- Stands across a dry underwater hull, props it against 3 bar, and closes the rear ends of its two side bulges.
- Datum: the floor's inner face, on the centreline.
- Side walls are 563.3 mm apart; the deck's underside is 193.3 mm up. The floor turns up into the walls with a 10 mm inner radius.
- Outboard of 215 mm from the centreline, its rear face is in the sea.
- A hatch frame 274 mm wide hangs 19 mm below the deck and crosses this plane. So do a circuit board under the hatch, motor leads, and a 38.1 mm tube on the centreline, its axis 107.65 mm up.
- The floor loads it with about 39 N/mm, from a strip some 130 mm wide.
- Leaked water must run past it to a drain.
- 40 a year, welded in.

This is a flat plate cut from 6.35 mm 5052, the hull's own alloy, so it welds to floor, walls and deck without fuss.

The sea bears directly on the outer ends. There the panel is 67 mm wide between corner frame and wall, and sees only 0.3 × 67² / (2 × 6.35²) = 17 MPa.

The middle must be open for hatch frame, board, leads and tube. A dip 280 mm wide clears the frame by 3 mm a side. It is 120 mm deep, which passes 15 mm below the tube and leaves a web of 73 mm. As a simple beam that web sees 39 × 280² / 8 = 382 N m, or 67 MPa, and its welded ends lower that. The dip's corners have a radius of 25 mm.

Two half-round notches, 20 mm across, let water along the floor. The lower corners are rounded to 11 mm to sit in the folds.

The model, in OpenSCAD:

```openscad
// Rear bulkhead.

$fn = 96;

T6 = 6.35;
WELD_GAP = 0.3;
SKIN = T6;
SKIN_R = 10;
FLOOR_Z = 82;
DECK_Z = 288;
SPONSON_X = 288;
BULKHEAD_WINDOW_X = 110;
BULKHEAD_DIP = [280, 120];
LIMBER_D = 20;

module rectangle_rounded(size, r) {
    offset(r = r)
        square([size[0] - 2 * r, size[1] - 2 * r], center = true);
}

// Bulkheads prop deck, floor and sponson walls against the sea; the first and last shut the sponsons. Limber holes let leaked water reach the drain
module bulkhead_sketch() {
    half = SPONSON_X - SKIN - WELD_GAP / 2;
    high = DECK_Z - FLOOR_Z - 2 * SKIN;
    corner_r = SKIN_R + 1;

    difference() {
        hull() {
            for (side = [-1, 1])
                translate([side * (half - corner_r), corner_r])
                    circle(r = corner_r);
            translate([-half, corner_r])
                square([2 * half, high - corner_r]);
        }
        for (side = [-1, 1])
            translate([side * BULKHEAD_WINDOW_X, 0])
                circle(d = LIMBER_D);
        translate([0, high])
            rectangle_rounded([BULKHEAD_DIP[0], 2 * BULKHEAD_DIP[1]], 25);
    }
}

t = SKIN;

linear_extrude(height = t)
    bulkhead_sketch();
```
